A receiving antenna for 27 MHz on an indoor robot needs a foot that insulates its steel tube from the copper ground plate below. Heights count from the plate's top. Four M4 screws come up through the plate on a 56 mm circle, the first at 45°, and rise 10.5 mm. In its centre a socket's nut, 14.7 mm across corners, and solder cup rise 10.5 mm, and a wire runs from the cup up into a hollow loading coil. The coil is 33 mm across, has an M16 stud 16 mm long and stands inside the tube. The tube is 80 mm outside and 76 mm inside, with its foot at 55 mm and two M4 screws 10 mm above that, at 90 and 180°. A second wire returns from the coil's top and must come out below the tube, near the screw at 90°. Someone may push the tube's top, at 237 mm, with 20 N. Yearly need: one.

Acetal insulates, turns cleanly and holds a thread, so one piece does the work of insulator and bracket. The push makes 20 x 0.237 = 4.7 N m, at most 60 N on each of the screws from below, which have threads 12 mm deep.

The body is 78 mm across and spreads into a 98 mm flange through a 9 mm radius. At 55 mm it steps in to a spigot of 75.6 mm, 20 mm high, so the tube slips on with 0.4 mm of play and lands on the step. Two M4 threads in the spigot hold it.

A recess 20 mm wide and 16 mm deep clears the socket. From there a 14 mm bore leads the wire up to the coil's M16 thread, which is 20 mm deep for the 16 mm stud. The second wire comes down a 6 mm hole beside the coil and leaves sideways at 45 mm, at 115°.

The part in FreeCAD (millimetres):

```python
"""Antenna base."""

import math
import FreeCAD as App
import Part
from FreeCAD import Vector


def ring(diameter, count, start=0):
    return [polar(diameter / 2, start + 360 * k / count) for k in range(count)]


def polar(radius, degrees):
    return radius * math.cos(math.radians(degrees)), radius * math.sin(math.radians(degrees))


BASE_FLANGE_D = 98
BASE_FLANGE_T = 2
BASE_BLEND = 9
BASE_D = 78
BASE_H = 55
BASE_SPIGOT, BASE_SCREWS, BASE_TAP, TUBE_SCREWS = 20, ring(56, 4, 45), 12, (90, 180)
BASE_BORE, BASE_ROOM_D, BASE_ROOM_L = 14, 20, 16  # room for the socket's nut and cup
FEED_D, FEED_R, FEED_ANGLE, FEED_Z = 6, 24, 115, 45  # the way of the second wire from the coil's top out below the tube
TUBE_D = 80
TUBE_T = 2
COIL_THREAD = 16
COIL_TAP = 20


def section(*points):
    """Half the section of a round piece, from (diameter, z)."""
    corners = [Vector(d / 2, 0, z) for d, z in points]
    return Part.Face(Part.makePolygon(corners + corners[:1]))


def rims(shape, *which):
    """The circular edges at (diameter, z)."""
    return [e for e in shape.Edges if isinstance(e.Curve, Part.Circle)
            and any(abs(2 * e.Curve.Radius - d) < 0.01 and abs(e.Curve.Center.z - z) < 0.01 for d, z in which)]


def radial(diameter, degrees, z):
    """A point on a round face, and the way outward."""
    return Vector(*polar(diameter / 2, degrees), z), Vector(*polar(1, degrees), 0)


def hole(place, radius, depth):
    """A drill into the face at a place, given as a point and the way out of the face."""
    point, outward = place
    return Part.makeCylinder(radius, depth, point, outward * -1)


UP, DOWN = Vector(0, 0, 1), Vector(0, 0, -1)
TUBE_BORE = TUBE_D - 2 * TUBE_T
BASE_SPIGOT_D = TUBE_BORE - 0.4
FEED_HOLES = [((Vector(*polar(FEED_R, FEED_ANGLE), BASE_H + BASE_SPIGOT), UP), BASE_H + BASE_SPIGOT - FEED_Z + FEED_D),
              (radial(BASE_D, FEED_ANGLE, FEED_Z), BASE_D / 2 - FEED_R + FEED_D)]

top, spigot = BASE_H + BASE_SPIGOT, BASE_SPIGOT_D
base = section((BASE_ROOM_D, 0), (BASE_FLANGE_D, 0), (BASE_FLANGE_D, BASE_FLANGE_T), (BASE_D, BASE_FLANGE_T), (BASE_D, BASE_H), (spigot, BASE_H),
               (spigot, top), (BASE_BORE, top), (BASE_BORE, BASE_ROOM_L), (BASE_ROOM_D, BASE_ROOM_L)).revolve(Vector(0, 0, 0), UP, 360)
base = base.makeFillet(BASE_BLEND, rims(base, (BASE_D, BASE_FLANGE_T)))
base = base.makeChamfer(1, rims(base, (spigot, top)))

holes = [hole((Vector(0, 0, top), UP), COIL_THREAD / 2, COIL_TAP)]
holes += [hole((Vector(x, y, 0), DOWN), 2, BASE_TAP) for x, y in BASE_SCREWS]
holes += [hole(radial(spigot, a, BASE_H + BASE_SPIGOT / 2), 2, BASE_TAP) for a in TUBE_SCREWS]
holes += [hole(place, FEED_D / 2, deep) for place, deep in FEED_HOLES]
for drill in holes:
    base = base.cut(drill)

result = base
Part.show(result)
```
